This is the tip that picks up M2 pan-head screws (head 4.0 mm across, 1.6 mm high) by vacuum in a desktop robot, and lets the bit through to drive them. It joins a round body whose lower face is the datum, with an M7 x 0.75 thread 7.7 mm deep. The mouth must lie 28 mm below that face to suit the feeder and the work. Within the tip the bit is 3 mm in diameter, turns, and at rest ends 26 mm below the datum. Its cross point has four flutes, which run 4 mm up from the end. Suction is 0.85 bar, and air has to pass the bit. Operators swap the part by hand for another screw size, and it touches the product at every screw. The yearly number is 300, besides spares.

The screw must hang straight, so its head is drawn into a close pocket, up to a shoulder. The head is domed and bears on the shoulder's inner edge, so the pocket's wall is what limits its tilt, to about 2 degrees with a 4.0 mm head. The pocket is 4.2 mm across and 2 mm deep, which takes the whole head with 0.1 mm a side, and a short lead-in opens its mouth.

Behind it the bore narrows to 3.2 mm for 2 mm of length. That puts the edge that the dome rests on 0.4 mm inside the head's rim, and guides the 3 mm bit. Suction on this opening gives 8.0 x 0.085 = 0.7 N, far above an M2 screw's weight. Air passes this neck in the bit's flutes, which at rest reach 2 mm beyond it. Above it the bore is 4.2 mm again, so air flows freely round the bit.

The sleeve is turned from 303 stainless, as it touches the work at every screw. Its outside is only 5.6 mm at the tip, to reach beside tall features.

A collar 9 mm across and 3 mm high is gripped by hand and seats on the body. A 1.3 mm relief above it lets the M7 thread screw fully home.

CAD program (OpenSCAD, mm):

```openscad
// Nozzle sleeve. The mouth is at z = 0 with z upward, and the body's lower face, the brief's datum, is at z = 28.
// Screws in by its collar, which is to be knurled but is drawn plain, and is changed to suit the screw.
// The head is sucked up to the shoulder's inner edge; air passes in the flutes of the bit.

$fn = 96;
eps = 0.01;

LEAD_IN = 0.3;
ARM_ZS = [384, 392];
VACUUM_L = 21;
SLEEVE_D = 7;
SLEEVE_ZS = [335, 371];
COLLAR = [9, 3];
RELIEF = 1.3;
// pocket and shoulder for an ISO 7045 M2 head
SLEEVE_BORE = 4.2;
HEAD_SEAT_D = 3.2;
HEAD_SEAT_ZS = [2, 4];
SLEEVE_SEAT = ARM_ZS[0] - VACUUM_L - SLEEVE_ZS[0];

length = SLEEVE_ZS[1] - SLEEVE_ZS[0];
seat = SLEEVE_SEAT;
shoulder = HEAD_SEAT_ZS[0];
land = HEAD_SEAT_ZS[1];

// A profile of (diameter, z) points revolved about z.
module turned(points) {
    rotate_extrude()
        polygon([for (p = points) [p[0] / 2, p[1]]]);
}

module sleeve() {
    difference() {
        turned([
            [0, 0],
            [5.6, 0],
            [5.6, seat - COLLAR[1]],
            [COLLAR[0], seat - COLLAR[1]],
            [COLLAR[0], seat],
            [SLEEVE_D - 1, seat],
            [SLEEVE_D - 1, seat + RELIEF],
            [SLEEVE_D, seat + RELIEF],
            [SLEEVE_D, length - 0.5],
            [SLEEVE_D - 1, length],
            [0, length]
        ]);
        turned([
            [0, -eps],
            [SLEEVE_BORE + 2 * LEAD_IN, -eps],
            [SLEEVE_BORE + 2 * LEAD_IN, 0],
            [SLEEVE_BORE, LEAD_IN],
            [SLEEVE_BORE, shoulder],
            [HEAD_SEAT_D, shoulder],
            [HEAD_SEAT_D, land],
            [SLEEVE_BORE, land + 0.3],
            [SLEEVE_BORE, length + eps],
            [0, length + eps]
        ]);
    }
}

sleeve();
```
